Two M8 bolts, one 19 mm above the other, clamp a prosthetic foot's glass-filled plastic spring to a metal head with 5.9 kN each, and their pull has to be spread so that the plastic carries no more than 15 MPa. From the point midway between the bolts, the plastic offers a flat land 38.5 mm wide and about 40 mm high, cut by upright grooves 2.8 mm wide at 4.25, 11.55 and 19.25 mm to each side; disc springs 18 mm across bear on the other face. The joint is open to rain and mud, and 1,500 feet a year need one each.

The grooves decide the size, because only the ribs between them carry. A plate 34 mm wide stays inside the outermost pair and 39 mm fills the land's height. Less four grooves and the two holes, that is about 790 mm² of contact: 11.8 kN / 790 mm² = 14.9 MPa, just inside the limit.

It has to bridge the grooves without dishing under the disc springs, so it is 5 mm thick, in aluminium 7075-T6, anodised against the wet.

At this number a laser-cut blank needs no tool. The two holes are 8.5 mm for M8, and the corners are rounded by 4 mm.

The part in FreeCAD (millimetres):

```python
"""Backing plate."""

import FreeCAD as App
import Part
from FreeCAD import Vector

BOLT_CLEAR = 8.5
ADAPTER_BOLT_PITCH = 19
BACKING_W, BACKING_L, BACKING_R, BACKING_T = 34, 39, 4, 5

plate = Part.makeBox(BACKING_W, BACKING_L, BACKING_T,
                     Vector(-BACKING_W / 2, -BACKING_L / 2, 0))
corners = [e for e in plate.Edges if e.BoundBox.ZLength > BACKING_T / 2]
plate = plate.makeFillet(BACKING_R, corners)

for y in (-ADAPTER_BOLT_PITCH / 2, ADAPTER_BOLT_PITCH / 2):
    plate = plate.cut(Part.makeCylinder(BOLT_CLEAR / 2, BACKING_T, Vector(0, y, 0)))

result = plate
Part.show(result)
```
